Job: carry the piston stack of a double-rod air cylinder and join it to the opposite rod half, 3,000 a year. Take the shoulder behind the stack as datum.

- Piston and spacer: 17 mm thick together, reamed 10.5 mm; the hole's mouth at the shoulder opens to 11.7 mm.
- Opposite half, beginning 17 mm from the datum: 10.5 mm pilot for 8 mm, M10 x 1 thread from there to 22 mm deep, drilled to 25.
- Outer tip: 59.7 mm behind the datum; 13 mm of it is outside the body with the rod in, 5.5 of that inside the cover's boss.
- Cover bearing 16.015 mm, with seals and a metal scraper.
- M8 screw for the load, 13 mm of full thread.
- A 14 mm spanner must hold the rod while the joint is tightened to 15 N·m.
- Push and pull: 603 N.

The stud is turned in one piece with the rod, so the shoulder and the shank that centres the piston share an axis. C45 suits both the thread and the chromed running surface, which is ground to 15.92 mm and plated to 15.95.

The shank is 10.47 mm, 0.03 under the reamed holes, and 23 mm long: 17 for the stack and 6 to enter the other half's pilot. After a 1.5 mm run-out come 12 mm of M10 x 1. The tip ends 19.5 mm inside a thread 22 mm deep, so the shoulders clamp before anything bottoms.

At 15 N·m the clamp is about 7.5 kN. On the thread's 64.5 mm² that is 116 MPa, comfortable for C45, and far above the 603 N that tries to part the joint.

The outer end has the M8 hole and flats 14 mm across, 5.5 long, which stay clear of the boss.

CAD program (build123d, mm):

```python
"""Rod B."""

import math
from build123d import *

STROKE = 30
OVERTRAVEL = 0.4  # the stroke is held to +1.0/0
TRAVEL = STROKE + OVERTRAVEL
BODY_LEN = 80
LEAD_ANGLE = 30
PISTON_DISC = 6.5
PISTON_PAD = 0.5
PISTON_SPIGOT = 2
SPACER_SPIGOT = 3.2
SPACER_DISC = 4.8
PISTON_LEN = PISTON_PAD + PISTON_DISC + PISTON_SPIGOT
SPACER_LEN = SPACER_DISC + SPACER_SPIGOT
STACK = PISTON_LEN + SPACER_LEN
EDGE = 0.3  # chamfer of turned edges
ROD_D, ROD_PLAY = 16, 0.08  # 16 e8 once it is chromed
ROD_GROUND = ROD_D - ROD_PLAY
ROD_OUT = 13  # stand-out of the rod that is in
STOP_DEPTH = (BODY_LEN - STACK - TRAVEL) / 2  # a cover's inner face below the body's end
ROD_LEN = ROD_OUT + STOP_DEPTH + TRAVEL
ROD_LEAD = 0.6
FLATS, FLAT_LEN = 14, 5.5  # for a 14 mm spanner
END_THREAD = 8
END_FULL_THREAD = 13
END_DRILL = 6.8
END_DRILL_DEPTH = 17
END_MOUTH = 8.6
END_DEPTH = END_FULL_THREAD + 2  # with the run-out that the tap's lead leaves
STUD_D = 10
STUD_THREAD = 12
STUD_RUN_OUT = 1.5
STUD_CHAMFER = 0.7
PILOT_D, PILOT_LEN, STUD_PLAY = 10.5, 6, 0.03  # the stud's shank centres the stack and rod A; the tap passes clear through the pilot
SHANK_D, SHANK_LEN = PILOT_D - STUD_PLAY, STACK + PILOT_LEN
STUD_LEN = SHANK_LEN + STUD_RUN_OUT + STUD_THREAD
DRILL_POINT = 140
LOW = (Align.CENTER, Align.CENTER, Align.MIN)


def lead(radial):
    """Length of a seal's lead-in that is so deep."""
    return radial / math.tan(math.radians(LEAD_ANGLE))


def point_depth(d):
    return d / 2 / math.tan(math.radians(DRILL_POINT / 2))


def half_section(points):
    """A turned outline from (diameter, z) corners, to be revolved about z."""
    with BuildSketch(Plane.XZ) as section:
        with BuildLine():
            Polyline([(d / 2, z) for d, z in points], close=True)
        make_face()
    return section.sketch


def rod_with_end(inner_end):
    """A rod from its outer end (z = 0), with the M8 hole and the flats; inner_end is its outline beyond the shoulder."""
    section = half_section([
        (0, END_DRILL_DEPTH + point_depth(END_DRILL)), (END_DRILL, END_DRILL_DEPTH), (END_DRILL, END_DEPTH), (END_THREAD, END_DEPTH),
        (END_THREAD, (END_MOUTH - END_THREAD) / 2), (END_MOUTH, 0), (ROD_GROUND - 2 * ROD_LEAD, 0), (ROD_GROUND, lead(ROD_LEAD)),
        (ROD_GROUND, ROD_LEN - EDGE), (ROD_GROUND - 2 * EDGE, ROD_LEN), *inner_end])
    with BuildPart() as rod:
        revolve(section, Axis.Z)
        with Locations(((FLATS + ROD_D) / 2, 0), (-(FLATS + ROD_D) / 2, 0)):
            Box(ROD_D, ROD_D, FLAT_LEN, align=LOW, mode=Mode.SUBTRACT)
    return rod.part


shank, tip, stud = ROD_LEN + SHANK_LEN, ROD_LEN + STUD_LEN, STUD_D - STUD_PLAY

result = rod_with_end([(SHANK_D, ROD_LEN), (SHANK_D, shank), (stud, shank + lead((SHANK_D - stud) / 2)), (stud, tip - STUD_CHAMFER),
                     (stud - 2 * STUD_CHAMFER, tip), (0, tip)])
```
